Under a small camera drone hangs a video transmitter, and this part carries it. The craft also stands on it. Datum: the duct's underside at the craft's centre, x right, y to the nose.
- Hangs from four bosses, 5.3 mm across, at (±25, 0) and (0, ±25), by M2 button head screws from below, each clamping with 75 N. The craft stands on their heads, 3.5 mm across and 1.3 mm high.
- The unit is 32.5 x 30.5 x 14.5 mm with 3 mm corners, turned 45 degrees. Its M1.6 threads, 4 mm deep, lie underneath at (±18, 0) and (0, ±18). Its top may stand 6 mm above the datum.
- Front right face: USB-C port and card slot, 5.6 mm either side of the middle, 3.8 mm above the unit's underside. The plug's grip is 12.35 x 6.5 mm.
- Front left face: a link button in the middle, at the same height.
- The unit gives off 11.7 W; propeller wash passes outside.
- Landing load 23 N.
- 1,000 a year, often opened by rental crews.

Heat and access both ask for openings on every side. A mould would need a slide for each wall, so I print the bay in PA12 powder.

The outline is a four-pointed star: solid tips round the screws carry the landing, and hollow sides save weight. If one screw head took all 23 N on top of its 75 N of clamping, 5.8 mm² of nylon under it would see 17 MPa, well under the 45 MPa or so at which PA12 yields. The pocket is 33.3 mm square, 0.4 mm clear of each end of the unit's 32.5 mm length, and the side walls are 1.65 mm at their thinnest.

The unit lies on the rim of a 1.6 mm floor with a 26 x 24 mm opening, so its underside is bare to the air. Windows of 24 x 7.4 mm in both front walls pass the plug's grip, the card and a pin for the button, and let wash in. Ten slanted slots behind let it out. The M1.6 holes are 2 mm wide, to allow for the scatter of a printed floor, and countersunk so that no head stands proud.

The model, in FreeCAD:

```python
"""Video bay. z = 0 is its underside, 10.4 mm below the brief's datum; its top meets the duct."""

import math
import FreeCAD as App
import Part
from FreeCAD import Vector

BAY_Z = 1.3
DUCT_Z = 11.7
CORNER_R = 25  # bay screws
M2_CLEAR = 2.2
STACK_PITCH = 25.5  # standard square of the control board and the video unit
STACK_R = STACK_PITCH / math.sqrt(2)
STACK_TURN = -45
CORNERS = [(CORNER_R, 0), (0, CORNER_R), (-CORNER_R, 0), (0, -CORNER_R)]
STACK = [(STACK_R, 0), (0, STACK_R), (-STACK_R, 0), (0, -STACK_R)]
BAY_H, BAY_FLOOR, BAY_TIP_R, BAY_WAIST = DUCT_Z - BAY_Z, 1.6, 2.8, 18.3
VIDEO, VIDEO_R, VIDEO_PLAY = (32.5, 30.5, 14.5), 3, 0.4
BAY_VENT, BAY_VENT_LEAN, BAY_VENT_Z, BAY_VENTS = (5.6, 1.3), 18, 5.6, (-9.5, -5.5, -1.5, 2.5, 6.5)
FLOOR_VENT, FLOOR_VENT_R, PORT_WINDOW = (26, 24), 6, (24, 7.4)
M16_CLEAR = 2
M16_HEAD = 3
Z_AXIS = Vector(0, 0, 1)


def bay_star(inset):
    """The bay's outline: four round tips joined by hollow sides."""
    r = BAY_TIP_R - inset
    lean = math.radians(64)
    ax, ay = CORNER_R + r * math.cos(lean), r * math.sin(lean)
    waist = (BAY_WAIST - inset) / math.sqrt(2)
    edges = []
    for k in range(4):
        turn = App.Rotation(Z_AXIS, 90 * k)
        start, tip, a, mid, end = [
            turn.multVec(Vector(x, y, 0))
            for x, y in ((ax, -ay), (CORNER_R + r, 0), (ax, ay), (waist, waist), (ay, ax))
        ]
        edges.append(Part.Arc(start, tip, a).toShape())
        edges.append(Part.Arc(a, mid, end).toShape())
    return Part.Face(Part.Wire(edges))


def rounded_box(length, width, radius, height):
    """A box with round upright edges, centred on the origin in x and y, standing on z = 0."""
    box = Part.makeBox(length, width, height, Vector(-length / 2, -width / 2, 0))
    upright = [e for e in box.Edges if abs(e.Vertexes[0].Z - e.Vertexes[1].Z) > 0.01]
    return box.makeFillet(radius, upright)


def slot(length, width, height):
    """A slot along x with round ends, centred on the origin in x and y, standing on z = 0."""
    r = width / 2
    c = length / 2 - r
    outline = Part.Wire([
        Part.LineSegment(Vector(-c, -r, 0), Vector(c, -r, 0)).toShape(),
        Part.Arc(Vector(c, -r, 0), Vector(c + r, 0, 0), Vector(c, r, 0)).toShape(),
        Part.LineSegment(Vector(c, r, 0), Vector(-c, r, 0)).toShape(),
        Part.Arc(Vector(-c, r, 0), Vector(-c - r, 0, 0), Vector(-c, -r, 0)).toShape(),
    ])
    return Part.Face(outline).extrude(Vector(0, 0, height))


def wall(angle, z):
    """Placement on a wall of the bay: x along the wall, y up, z outwards."""
    face = App.Placement(Vector(VIDEO[0] / 2, 0, z), App.Rotation(Vector(1, 1, 1), 120))
    return App.Placement(Vector(0, 0, 0), App.Rotation(Z_AXIS, angle)) * face


bay = bay_star(0).extrude(Vector(0, 0, BAY_H))
bay = bay.makeChamfer(0.3, [e for e in bay.Edges if e.CenterOfMass.z < 0.01])

pocket = rounded_box(VIDEO[0] + 2 * VIDEO_PLAY, VIDEO[0] + 2 * VIDEO_PLAY, VIDEO_R, BAY_H)
pocket.rotate(Vector(0, 0, 0), Z_AXIS, STACK_TURN)
pocket.translate(Vector(0, 0, BAY_FLOOR))
bay = bay.cut(pocket)

# Slanted cooling slots in the two rear walls
for angle, hand in ((-45, 1), (-135, -1)):
    for t in BAY_VENTS:
        lean = App.Placement(Vector(hand * t, 0, 0), App.Rotation(Z_AXIS, 90 + hand * BAY_VENT_LEAN))
        vent = slot(*BAY_VENT, 5)
        bay = bay.cut(vent.transformed((wall(angle, BAY_VENT_Z) * lean).toMatrix()))

# The front walls are open to the propellers' wash: the right one at the unit's USB port and card, the left one at its link button
for angle in (45, 135):
    window = rounded_box(*PORT_WINDOW, 1, 6)
    bay = bay.cut(window.transformed(wall(angle, BAY_FLOOR + PORT_WINDOW[1] / 2).toMatrix()))

# The unit lies on a rim, with its underside bare
floor_vent = rounded_box(*FLOOR_VENT, FLOOR_VENT_R, BAY_FLOOR)
floor_vent.rotate(Vector(0, 0, 0), Z_AXIS, STACK_TURN)
bay = bay.cut(floor_vent)

for x, y in CORNERS:
    bay = bay.cut(Part.makeCylinder(M2_CLEAR / 2, BAY_H + 2, Vector(x, y, -1)))

sink_r = M16_HEAD / 2 + 0.1
for x, y in STACK:
    hole = Part.makeCylinder(M16_CLEAR / 2, BAY_FLOOR, Vector(x, y, 0))
    sink = Part.makeCone(sink_r, M16_CLEAR / 2, sink_r - M16_CLEAR / 2, Vector(x, y, 0))
    bay = bay.cut(hole.fuse(sink))

result = bay.removeSplitter()
Part.show(result)
```
